- Divides a 120 litre oil tank, so that returning oil cannot run straight to the suction pipe. The same piece damps sloshing in the diesel tank.
- Datum: the middle of the tank's floor, on the outside. The floor's inner face is 3 mm up.
- Side walls: inner faces at x = -302 and +302, with a 5 mm bend radius at the floor. The lid's underside is at 334 mm.
- Return: 95 mm across, at x = -120, y = -110.
- Suction pipe: 50 mm across, at x = -120, y = 200.
- Drain: in the floor at x = -100, y = 0. Water and dirt from both sides must reach it.
- Baffle's place in the oil tank: the middle of its thickness at y = 50, between return and suction and clear of the drain.
- Load: sloshing on rough ground. 240 a year.

Return and suction are both near the wall at x = -302, so the baffle starts there and sends the liquid round its far end. It reaches 500 mm across and leaves a 104 mm gap at the opposite wall. The flow has to cross most of the tank and come back, which gives air and dirt time to separate.

Its top edge is at 300 mm. The 34 mm left under the lid lets air pass between the two halves.

The lower corner at the wall is cut off by about 25 mm. This clears the floor's bend, and lets water and sediment pass along the floor to the drain.

I use 3 mm DC01, laser-cut and flat. Floor and wall hold it along two edges. The free top corner has a 20 mm radius.

The part in build123d (millimetres):

```python
"""Tank baffle. Stands between return and suction pipe, from the wall at x = -302; what settles drains past its cut corner.
x and z are from the tank's datum; y = 0 is the middle of the baffle's thickness, which stands at y = 50 in the oil tank."""

from build123d import *

SKIN = 3
TANK = (610, 610, 340)
BAFFLE = (500, 300)
AXES = {"X": Axis.X, "Y": Axis.Y, "Z": Axis.Z}


def both(size, middle=0):
    return middle - size / 2, middle + size / 2


def sketch_plane(axis, span):
    return {"X": Plane.YZ.offset(span[0]), "Y": Plane.XZ.offset(-span[0]), "Z": Plane.XY.offset(span[0])}[axis]


def pull(sketch, axis, span, mode):
    extrude(sketch, amount=span[1] - span[0], dir=AXES[axis].direction, mode=mode)


def prism(axis, span, *outlines, mode=Mode.ADD):
    """Polygons, extruded; a corner's third number is its radius."""
    with BuildSketch(sketch_plane(axis, span)) as sketch:
        faces = []
        for corners in outlines:
            points = [c[:2] for c in corners]
            turns_left = sum(a[0] * b[1] - a[1] * b[0] for a, b in zip(points, points[1:] + points[:1])) > 0
            faces.append(Polygon(*(points if turns_left else points[::-1]), align=None, mode=Mode.PRIVATE))
        add(faces)
        for u, v, r in (c for corners in outlines for c in corners if len(c) > 2):
            fillet(sketch.vertices().sort_by_distance((u, v, 0))[0], r)
    pull(sketch.sketch, axis, span, mode)


wall, (w, h) = SKIN - TANK[0] / 2, BAFFLE
with BuildPart() as part:
    prism("Y", both(SKIN), [(wall + 25, SKIN), (wall + w, SKIN), (wall + w, h, 20), (wall, h), (wall, 25)])

result = part.part
```
